Inside a submersible's hull, a tube of 142 mm bore, this carries two electronics stations and, on its far end, a loaded battery trough. Positions are from the hull's axis and forward from four M4 standoffs on the end cap, at 45 mm to each side and 32 mm above and below. Cards of 90 x 96 mm, on four standoffs each, are centred at 69.5 and 185.5 mm. The trough begins at 282 mm; its rails' undersides lie 2 mm above the axis, with M4 holes 45.5 mm out, at 310 and 338 mm. A 10.4 mm cable loom is tied to one side at axis height, at 237.5 mm. Out of the hull, held by the cap alone, everything hangs on it with 17 N m. Ten a year, in dry air, and wires rest on its edges.

A flat shelf would sag under 17 N m, so the tray is a channel 110 mm wide, folded from 1.5 mm 5052-H32, which takes tight bends. Beside the cards its walls are 24 mm high, low enough for fingers. There the section modulus is about 495 mm³ and the stress about 35 MPa.

At the cap the walls rise to 84 mm, and folded tabs reach all four standoffs. At the other end they run on as arms, whose flanges lie under the trough's rails and take its screws. A lug on each wall, with two slots, holds the loom's tie on whichever side it runs.

The floor lies 45 mm below the axis. A sharp corner there would touch the hull. The fold's 3 mm outer radius leaves 1.2 mm, enough for 0.8 mm glide tape.

Eight 4.2 mm holes take press-in card standoffs. The floor also has a 36 mm hole near its front. The laser-cut blank is brushed until its edges are round, for the wires' sake.

The part in FreeCAD (millimetres):

```python
"""Board tray. A channel from the cap to the trough: held by the cap alone, the loaded trays put 17 N m, or 35 MPa, into its walls.

z = 0 is the floor's underside, 45 below the hull's axis, and y = 0 lies on the standoffs' ends; CAP_FLOOR_Y, STATIONS_Y and TIE_LUG_Y count from 42.5 behind these."""

import FreeCAD as App
import Part
from FreeCAD import Vector
import math

CAP_FLOOR_Y = 12.5
TRAY_POSTS = [(x, z) for z in (-32, 32) for x in (-45, 45)]
TRAY_POST_L = 30
SHEET_T, TRAY_W, TRAY_L, TRAY_Z, TRAY_HOLE_Y, TRAY_HOLE_D = 1.5, 110, 282, -45, 254, 36
TRAY_LIP, TRAY_LIP_Y, TRAY_CHEEK, TRAY_TAB, ARM_L, ARM_TIP = 24, (50, 242), (84, 10), 16, 80, 18  # the side walls
RELIEF, CLINCH_D, JOINT_SCREWS = 2, 4.2, [(x, y) for y in (28, 56) for x in (-45.5, 45.5)]
TRAY_Y = CAP_FLOOR_Y + TRAY_POST_L
BATTERY = (67, 134, 61)
TROUGH_Z = -61
PAD_GAP = 2
LINK_D = 10.4
TIE_LUG = (14, 11)
TIE_LUG_Y = 280
STATIONS_Y = (112, 228)
CARD_HOLES = [(-40, -42.86), (40, -42.86), (-36.2, 42.86), (37.47, 42.86)]  # PC/104 hole pattern
RAIL_Z = TROUGH_Z + SHEET_T + BATTERY[2] + PAD_GAP
TIE_SLOT = (4, 3)
CLEAR = {2.5: 2.9, 3: 3.4, 4: 4.5, 5: 5.5}
UP = Vector(0, 0, 1)


def flange(a, b, t, height):
    """The flange that is folded up, with an inner radius of t, to the right of the floor's edge a to b."""
    start = Vector(a[0], a[1], 0)
    run = Vector(b[0], b[1], 0) - start
    out = run.cross(UP)
    out.normalize()

    def at(x, z):
        return start + out * x + UP * z

    def bend(r):
        return at(r * math.sin(math.pi / 4), 2 * t - r * math.cos(math.pi / 4))

    profile = Part.Wire([
        Part.Arc(at(0, 0), bend(2 * t), at(2 * t, 2 * t)).toShape(),
        Part.LineSegment(at(2 * t, 2 * t), at(2 * t, height)).toShape(),
        Part.LineSegment(at(2 * t, height), at(t, height)).toShape(),
        Part.LineSegment(at(t, height), at(t, 2 * t)).toShape(),
        Part.Arc(at(t, 2 * t), bend(t), at(0, t)).toShape(),
        Part.LineSegment(at(0, t), at(0, 0)).toShape(),
    ])
    return Part.Face(profile).extrude(run)


CARD_POSTS = [(x, station + y - TRAY_Y) for station in STATIONS_Y for x, y in CARD_HOLES]
FOLD_R = 2 * SHEET_T  # outside
FLOOR_X, FLOOR_Y, ARM_TOP = TRAY_W / 2 - FOLD_R, (FOLD_R + RELIEF, TRAY_L - RELIEF), RAIL_Z - SHEET_T - TRAY_Z - FOLD_R
WALL_FOLDS = [((FOLD_R + RELIEF, FOLD_R), (TRAY_CHEEK[0], FOLD_R)), ((ARM_TOP, TRAY_L + FOLD_R + RELIEF), (ARM_TOP, TRAY_L + ARM_L))]


def board_tray_floor():
    floor = Part.makeBox(2 * FLOOR_X, FLOOR_Y[1] - FLOOR_Y[0], SHEET_T, Vector(-FLOOR_X, FLOOR_Y[0], 0))
    holes = []
    for places, d in ((CARD_POSTS, CLINCH_D), ([(0, TRAY_HOLE_Y)], TRAY_HOLE_D)):
        holes += [Part.makeCylinder(d / 2, SHEET_T, Vector(x, y, 0)) for x, y in places]
    return floor.cut(holes)


def board_tray_wall():
    """Tall at the cap, low beside the cards, raised to a lug for the loom's tie, and drawn out to an arm that lies under the trough's rail."""
    (tab, arm), low = WALL_FOLDS, FOLD_R + RELIEF
    points = [(FOLD_R, FLOOR_Y[0]), (low, FLOOR_Y[0]), *tab, TRAY_CHEEK, *[(TRAY_LIP, y) for y in TRAY_LIP_Y], *arm, (ARM_TOP - ARM_TIP, TRAY_L + ARM_L), (low, FLOOR_Y[1]), (FOLD_R, FLOOR_Y[1])]
    outline = Part.makePolygon([Vector(x, y, 0) for x, y in points + points[:1]])
    wall = Part.Face(outline).extrude(UP * SHEET_T)

    lug_y = TIE_LUG_Y - TRAY_Y
    lug = Part.makeBox(TIE_LUG[1] - TRAY_Z - TRAY_LIP / 2, TIE_LUG[0], SHEET_T, Vector(TRAY_LIP / 2, lug_y - TIE_LUG[0] / 2, 0))
    lug = lug.makeFillet(4, [e for e in lug.Edges if abs(e.Length - SHEET_T) < 1e-6])

    slots = []
    for s in (-1, 1):
        x = s * (LINK_D + TIE_SLOT[1]) / 2 - TRAY_Z
        slots.append(Part.makeBox(TIE_SLOT[1], TIE_SLOT[0], SHEET_T, Vector(x - TIE_SLOT[1] / 2, lug_y - TIE_SLOT[0] / 2, 0)))
    return wall.fuse(lug).removeSplitter().cut(slots)


side = board_tray_wall().multiFuse([flange(a, b, SHEET_T, TRAY_TAB) for a, b in WALL_FOLDS]).removeSplitter()
# stand the wall up: its x becomes z, and its folds point inwards
upright = App.Placement(Vector(TRAY_W / 2, 0, 0), App.Rotation(Vector(0, 1, 0), -90))
side = side.transformed(upright.toMatrix())
side = side.fuse(flange((FLOOR_X, FLOOR_Y[0]), (FLOOR_X, FLOOR_Y[1]), SHEET_T, FOLD_R + RELIEF)).removeSplitter()

tray = board_tray_floor().multiFuse([side, side.mirror(Vector(0, 0, 0), Vector(1, 0, 0))]).removeSplitter()
bores = [Part.makeCylinder(CLEAR[4] / 2, SHEET_T, Vector(x, 0, z - TRAY_Z), Vector(0, 1, 0)) for x, z in TRAY_POSTS]
bores += [Part.makeCylinder(CLEAR[4] / 2, SHEET_T, Vector(x, TRAY_L + y, ARM_TOP + FOLD_R), Vector(0, 0, -1)) for x, y in JOINT_SCREWS]

result = tray.cut(bores)
Part.show(result)
```
